- Holds an exoskeleton's junction board behind the pelvis, where the motor, encoder and backpack leads meet.
- Datum: the middle of the board; x along it, y up.
- Board: 124 x 40 x 1.6 mm, with 3.2 mm holes at x = ±57, y = ±15. Solder tails stand out underneath.
- Sockets on its face: four at x = -40 and -18, y = 5 and 14; one at (-29, -12); eight at x = 6, 19, 32 and 45, y = ±11. Plugs are pushed in by hand.
- A lid lies on the board; 2.9 mm tapping screws reach 6.4 mm below the board's underside.
- Behind: a flat metal face that covers only y below -6, with M4 threads at (5, -15.5) and (-17, -15.5).
- Indoor use, knocks from chairs.
- Five a year.

Bosses, posts and thin walls in one small piece, five times a year: that is a job for laser-sintered PA12, which is tough and needs no tooling.

The tray is 130 x 46 mm, with 2.5 mm walls, a 3 mm floor and 0.5 mm of room round the board. Four 7.5 mm bosses hold the board 9 mm up, with 2.3 mm pilot holes for the lid's screws. The rim ends level with the board's top, so the lid closes on both.

Two M4 button screws fix the floor to the metal face. Their heads are 2.2 mm high, which leaves 3.8 mm under the board for the solder tails.

The bosses are 114 mm apart, and a plug pushed in between them would bend the board. Five 5 mm posts therefore stand under it among the sockets: three near the encoder and ribbon sockets, two between the rows of motor sockets.

The model, in build123d:

```python
"""Junction tray."""

from build123d import *

CLEAR = {3: 3.4, 4: 4.5, 5: 5.5, 6: 6.6}
BOARD_L, BOARD_W, BOARD_T, BOARD_R, BOARD_Z = 124, 40, 1.6, 2, 9
BOARD_HOLES = [(sx * 57, sy * 15) for sx in (-1, 1) for sy in (-1, 1)]
BOX_WALL = 2.5
BOX_GAP = 0.5
BOX_FLOOR = 3
BOSS_D = 7.5
PILOT_D = 2.3
BOX_SCREWS = [(5, -15.5), (-17, -15.5)]
BOARD_POSTS, BOARD_POST_D = [(-40, 9.5), (-18, 9.5), (-34, -4), (12, 0), (38, 0)], 5  # bear the push on the plugs
MIN = (Align.CENTER, Align.CENTER, Align.MIN)
BOX_L, BOX_W = (size + 2 * (BOX_GAP + BOX_WALL) for size in (BOARD_L, BOARD_W))
BOARD_TOP = BOARD_Z + BOARD_T

with BuildPart() as tray:
    with BuildSketch():
        RectangleRounded(BOX_L, BOX_W, BOARD_R + BOX_GAP + BOX_WALL)
    extrude(amount=BOARD_TOP)
    with BuildSketch(Plane.XY.offset(BOX_FLOOR)):
        RectangleRounded(BOX_L - 2 * BOX_WALL, BOX_W - 2 * BOX_WALL, BOARD_R + BOX_GAP)
    extrude(amount=BOARD_TOP, mode=Mode.SUBTRACT)
    with Locations(*BOARD_HOLES):
        Cylinder(BOSS_D / 2, BOARD_Z, align=MIN)
        Hole(PILOT_D / 2)
    with Locations(*BOARD_POSTS):
        Cylinder(BOARD_POST_D / 2, BOARD_Z, align=MIN)
    with Locations(*BOX_SCREWS):
        Hole(CLEAR[4] / 2)

result = tray.part
```
